A rubber safety edge runs round the front of a driverless truck and must be held so that it can be replaced without tools; 300 holders a year are needed. The rubber is 30 mm high and snaps in by a foot 19 high and 3.5 thick behind a 13 mm neck. The steel rim behind it is at most 20.6 mm high, and the rubber hangs 9.4 mm below it. In plan the rim has a front arc of 2,300 radius, 68 mm corner radii and nearly straight flanks, 1.6 m in all. M5 threads lie 5.6 mm above its lower edge, at 0, ±165, ±330, ±490, ±630 and ±770 along it from the middle. The edge takes light bumps close to a dusty floor.

The section is the same along 1.6 m, so an extruded 6063 C-rail suits it, bent to the rim and drilled in a jig. Its back is 30 mm high and 3.5 thick, so it also supports the rubber where that hangs below the steel. The slot is 19 × 4 behind a 13 mm mouth, with 2 mm lips for the foot to snap behind.

The 11.2 mm heads of countersunk M5 screws pass through that mouth, and their 3.1 mm depth sinks fully into the back. No screw falls in the corner bends, which lie between 356 and 456 mm from the middle.

At a 68 mm radius the lips stretch by about 9 %. That is much for T6, so this bend is to be tested.

The model, in FreeCAD:

```python
"""Edge rail. Backs the contact edge over its whole height, and is screwed to the bumper plate's rim. z = 0 is at its mid height, 5.6 above the rim's lower edge; the truck's front looks toward -y."""

import FreeCAD as App
import Part
from FreeCAD import Vector
from math import cos, radians, sin, tan

CLEAR = {3: 3.4, 4: 4.5, 5: 5.5, 6: 6.6, 8: 9, 10: 11, 12: 13.5}  # clearance holes
SUNK_HEAD = {4: 8.96, 5: 11.2, 6: 13.44, 8: 17.92}  # ISO 10642
BUMPER_FLARE, BUMPER_CORNER, BUMPER_CORNER_R = (405, -166), 415.5, 68
BUMPER_FRONT, BUMPER_R, BUMPER_SWEEP = -609, 2300, 7.5
EDGE_H = 30
RAIL_BACK, RAIL_WALL, RAIL_SLOT, RAIL_MOUTH = 3.5, 2, (4, 19), 13  # the C-rail under the rubber; its slot's depth and height
RAIL_SCREWS = (0, 165, 330, 490, 630, 770)
Z = Vector(0, 0, 1)
SIDES = (-1, 1)


def countersink(point, way, thread, depth):
    """The cutter for a 90 degree countersunk hole, open toward way."""
    head = SUNK_HEAD[thread] / 2
    hole = Part.makeCylinder(CLEAR[thread] / 2, depth, point, -way)
    sink = Part.makeCone(head, 0, head, point, -way)
    access = Part.makeCylinder(head, depth, point, way)
    return hole.multiFuse([sink, access])


def bumper_rim():
    """The stretch of the plates' rim that carries the contact edge, from its -x end round to its +x one."""
    sweep = radians(BUMPER_SWEEP)
    apex = BUMPER_FRONT + BUMPER_R - BUMPER_R / cos(sweep)
    corner_y = apex + BUMPER_CORNER * tan(sweep)
    points = [
        Vector(-BUMPER_FLARE[0], BUMPER_FLARE[1], 0),
        Vector(-BUMPER_CORNER, corner_y, 0),
        Vector(0, apex, 0),
        Vector(BUMPER_CORNER, corner_y, 0),
        Vector(BUMPER_FLARE[0], BUMPER_FLARE[1], 0),
    ]
    radii = (BUMPER_CORNER_R, BUMPER_R, BUMPER_CORNER_R)
    edges = []
    last = points[0]
    for before, here, after, radius in zip(points, points[1:], points[2:], radii):
        a, b = (before - here).normalize(), (after - here).normalize()
        half = a.getAngle(b) / 2
        start = here + a * (radius / tan(half))
        middle = here + (a + b).normalize() * (radius / sin(half) - radius)
        end = here + b * (radius / tan(half))
        edges.append(Part.LineSegment(last, start).toShape())
        edges.append(Part.Arc(start, middle, end).toShape())
        last = end
    edges.append(Part.LineSegment(last, points[-1]).toShape())
    return edges


def rail_screws(rim):
    """Each screw's place on the rim, and the way out there."""
    middle = sum(edge.Length for edge in rim) / 2
    screws = []
    for step in sorted({s * along for along in RAIL_SCREWS for s in SIDES}):
        along = middle + step
        for edge in rim:
            if along <= edge.Length:
                t = edge.getParameterByLength(along)
                screws.append((edge.valueAt(t), edge.tangentAt(t).cross(Z).normalize()))
                break
            along -= edge.Length
    return screws


def rail_section():
    """Corners of the C-rail: out from the rim, and up from its middle."""
    (deep, high), back, wall = RAIL_SLOT, RAIL_BACK, RAIL_WALL
    half = [(0, EDGE_H / 2), (back, EDGE_H / 2), (back, high / 2 + wall), (back + deep + wall, high / 2 + wall), (back + deep + wall, RAIL_MOUTH / 2), (back + deep, RAIL_MOUTH / 2), (back + deep, high / 2), (back, high / 2)]
    return half + [(u, -v) for u, v in reversed(half)]


rim = bumper_rim()
start = rim[0].valueAt(rim[0].FirstParameter)
out = rim[0].tangentAt(rim[0].FirstParameter).cross(Z).normalize()
corners = [start + out * u + Z * v for u, v in rail_section()]
section = Part.makePolygon(corners + corners[:1])

rail = Part.Wire(rim).makePipeShell([section], True, False).removeSplitter()
for at, way in rail_screws(rim):
    rail = rail.cut(countersink(at + way * RAIL_BACK, way, 5, RAIL_BACK)).removeSplitter()

result = rail
Part.show(result)
```
